- Job: the fixed frame round the door of a floor-standing control cabinet. It closes the open front of the shell and gives the door something to seal and lock against.
- Datum: middle of the cabinet's lower front edge, seen from the front.
- Shell: 600 wide and 1,020 high outside, of 2 mm sheet; this piece is joined to it all round.
- Door: 560 x 878, its centre 12 to the right and 478 up. A foam seal lies between door and frame.
- Hinge pins, 12 in diameter, stand at 274 to the left, at heights of 158 and 798.
- Lock: its axis is 237 to the right and 478 up; the cam reaches 45 sideways and must catch behind the frame.
- A loaded mounting plate, 480 x 800, goes in through the opening, on the door's centre.
- Wood dust outside. 60 a year.

The piece is a flat frame, so I laser cut it from 2 mm DC01, the same gauge as the shell, weld it on and paint it with the cabinet. No bends are needed, because the shell's sides stiffen its edges.

The opening is the one real choice. The mounting plate has to pass, which asks for more than 480 x 800. The door has to overlap the edge far enough for a foam seal. At 510 x 828 the plate has 15 mm to spare at each side and 14 above and below, and the door laps the frame by 25 mm all round.

The opening shares the door's centre, so it sits 12 mm to the right. That leaves a strip of 57 mm on the left, where the hinge pins are welded, and 33 mm on the right. The right edge is 30 mm from the lock's axis, so the cam catches 15 mm behind the sheet. Corners have a radius of 5 mm.

The model, in build123d:

```python
"""Cabinet front."""

from build123d import *

LEG = (120, 80, 4, 8)
POST = (150, 150, 8, 12)
FOOT_T = 20
POST_XS = (-1235, -100)
BASE_TOP = FOOT_T + LEG[1]
CABINET_W = 600
CABINET_H = 1020
CABINET_T = 2
CABINET_X = POST_XS[0] - POST[0] / 2 - CABINET_W / 2
DOOR_W = 560
DOOR_H = 878
DOOR_Z = 578
DOOR_LAP = 25
DOOR_X = CABINET_X + 12


def slab(xs, ys, zs, mode=Mode.ADD):
    with Locations((min(xs), min(ys), min(zs))):
        Box(abs(xs[1] - xs[0]), abs(ys[1] - ys[0]), abs(zs[1] - zs[0]), align=Align.MIN, mode=mode)


def about(size, middle=0):
    return middle - size / 2, middle + size / 2


def rounded(w, h, r, x=0, y=0, z=0):
    with BuildSketch(Plane.XY.offset(z)) as outline:
        with Locations((x, y)):
            RectangleRounded(w, h, r)
    return outline.sketch


def door_opening(x=0, y=0):
    return rounded(DOOR_W - 2 * DOOR_LAP, DOOR_H - 2 * DOOR_LAP, 5, x, y)


with BuildPart() as front:
    slab(about(CABINET_W), (0, CABINET_H), (0, CABINET_T))
    extrude(door_opening(DOOR_X - CABINET_X, DOOR_Z - BASE_TOP), CABINET_T, mode=Mode.SUBTRACT)

result = front.part
```
